The deck closes the front of a robot's hull and carries the arm's turret above and its gear housing below, so it also sets the distance between worm and wheel. From the turret axis, x forward, the side walls are at y ±175 mm, the nose starts at x 160, the rear edge is at x -150, and 12 mm pads stand on both walls from x 128 forward; ledges beneath take M8 screws at x -108, 0 and 108, y ±162.5. The turret has a 200 mm pilot and six M8 on a 236 mm circle, the first 30° from the x axis, under a 262 mm flange, the housing four M8 at (±87, 70) and (±87, 133) and two 8 mm dowels at (±60, 133), and a lid two M4 at (-141, ±60). The arm tilts it with 590 N·m; 12 a year, outdoors.

Position matters more than strength here. The 200 mm bore is milled, and a jig then takes the plate by that bore to drill and ream the dowel holes, so worm and wheel get their centres from one feature. The outline is laser-cut from 12 mm 5052.

The tilting moment puts 4 × 590 / (6 × 0.236) = 1.7 kN on the worst turret screw, an M8 x 20 that passes the 10 mm flange and grips 10 of the plate's 12 mm of thread. The gear housing's screws lie partly under the turret's flange, so they are countersunk flush, as are the ledge screws.

The plate stays 1.5 mm clear of walls, pads and nose. It drops into the welded hull without fitting, and sealant fills the gap. Two notches at the front corners pass the pads.

The model, in build123d:

```python
"""Deck."""

import math
from build123d import *

def polar(r, angle, at=(0, 0)):
    return (at[0] + r * math.cos(math.radians(angle)), at[1] + r * math.sin(math.radians(angle)))


def circle_of(count, pcd, start=0, at=(0, 0)):
    return [polar(pcd / 2, start + 360 * k / count, at) for k in range(count)]


def grid(us, vs):
    return [(u, v) for u in us for v in vs]


CLEARANCE = {3: 3.4, 4: 4.5, 5: 5.5, 6: 6.6, 8: 9, 10: 11, 12: 13.5}
HULL_Y = 185
SIDE_T = 10
DECK_T = 12
INNER_Y = HULL_Y - SIDE_T
DECK_X = (-150, 160)
DECK_GAP = 1.5
LEDGE_Y = 162.5
LEDGE_SCREW_X = (-108, 0, 108)
LID_DECK_SCREWS = grid([-141], (-60, 60))
FRONT_STAY_X = 144
FOOT_D = 32
STAY_PAD_T = 12
TURRET_PILOT = 200
TURRET_SCREWS = circle_of(6, 236, 30)
CARRIER_SCREWS, CARRIER_DOWELS = grid((-87, 87), (70, 133)), grid((-60, 60), [133])
WAYS = {"+X": (1, 0, 0), "-X": (-1, 0, 0), "+Y": (0, 1, 0), "-Y": (0, -1, 0), "+Z": (0, 0, 1), "-Z": (0, 0, -1)}


def spot(point, level, axis):
    u, v = point
    return {"X": (level, u, v), "Y": (u, level, v), "Z": (u, v, level)}[axis[-1]]


def facing(way, at=(0, 0, 0), x=None):
    """A place at a point, with its z axis along the way."""
    x = x or ("+Y" if way[-1] == "X" else "+X")
    return Plane(at, x_dir=WAYS.get(x, x), z_dir=WAYS.get(way, way)).location


def outline(*points):
    """A polygon; a third number rounds that corner."""
    with BuildSketch(mode=Mode.PRIVATE) as sketch:
        flat = [p[:2] for p in points]
        Polygon(*(flat if turning(flat) > 0 else flat[::-1]), align=None)
        for u, v, radius in (p for p in points if len(p) == 3 and p[2]):
            fillet(sketch.vertices().sort_by_distance((u, v, 0))[0], radius)
    return sketch.sketch


def turning(points):
    return sum(a[0] * b[1] - a[1] * b[0] for a, b in zip(points, [*points[1:], points[0]]))


def pad(sketch, start, end, axis="Z", mode=Mode.ADD):
    plane = {"X": Plane.YZ.offset(start), "Y": Plane.XZ.offset(-start), "Z": Plane.XY.offset(start)}[axis]
    extrude(plane * sketch, amount=end - start, dir=WAYS["+" + axis], mode=mode)


def spun(profile, edge=0):
    """The solid of a (diameter, z) profile about z, its square outside corners chamfered."""
    points = [Vector(d / 2, z) for d, z in profile]
    sense, broken = math.copysign(1, turning(profile)), []
    for before, here, after in zip([points[-1], *points], points, [*points[1:], points[0]]):
        a, b = here - before, after - here
        square = a.normalized().cross(b.normalized()).Z * sense > 0.99
        if edge and here.X and square and min(a.length, b.length) > 2.4 * edge:
            broken += [here - a.normalized() * edge, here + b.normalized() * edge]
        else:
            broken.append(here)
    return revolve(Plane.XZ * outline(*((p.X, p.Y) for p in broken)), Axis.Z, mode=Mode.PRIVATE)


def steps(start, *sizes):
    """Profile points from a z and (diameter, z at which it ends) in turn."""
    starts = [start, *(z for _, z in sizes)]
    return [point for (d, end), begin in zip(sizes, starts) for point in ((d, begin), (d, end))]


def sink(points, profile, level, way):
    """Holes of a (diameter, depth) profile into the face at that level, which looks that way."""
    tool = spun([(0, 0), *((d, -deep) for d, deep in profile), (0, -profile[-1][1])])
    if points:
        add([facing(way, spot(p, level, way)) * tool for p in points], mode=Mode.SUBTRACT)


def drill(points, d, deep, level, way="+Z"):
    sink(points, steps(0, (d, deep)), level, way)


def tap(points, m, deep, level, way="+Z"):
    drill(points, m, deep, level, way)


def countersink(points, m, deep, level, way="+Z"):
    sink(points, [(2.24 * m, 0), (CLEARANCE[m], (2.24 * m - CLEARANCE[m]) / 2), (CLEARANCE[m], deep)], level, way)


def both_sides(points):
    """Half an outline and its mirror image across the x axis."""
    return [*points, *((p[0], -p[1], *p[2:]) for p in points[::-1])]


CENTRE = [(0, 0)]


def deck_outline(gap):
    """At a gap from the sides, the stays' pads and the nose."""
    y, corner, front = INNER_Y - gap, FRONT_STAY_X - FOOT_D / 2 - gap, DECK_X[1] - gap
    return outline(*both_sides([(DECK_X[0], y), (corner, y), (corner, y - STAY_PAD_T), (front, y - STAY_PAD_T)]))


sketch = deck_outline(DECK_GAP)
t = DECK_T
holes = [(CENTRE, TURRET_PILOT), (CARRIER_DOWELS, 8.02)]
tapped = [(TURRET_SCREWS, 8), (LID_DECK_SCREWS, 4)]
sunk = [(CARRIER_SCREWS + grid(LEDGE_SCREW_X, (-LEDGE_Y, LEDGE_Y)), 8)]

with BuildPart() as piece:
    pad(sketch, 0, t)
    for points, d in holes:
        drill(points, d, t, t)
    for points, m in tapped:
        tap(points, m, t, t)
    for points, m in sunk:
        countersink(points, m, t, t)

result = piece.part
```
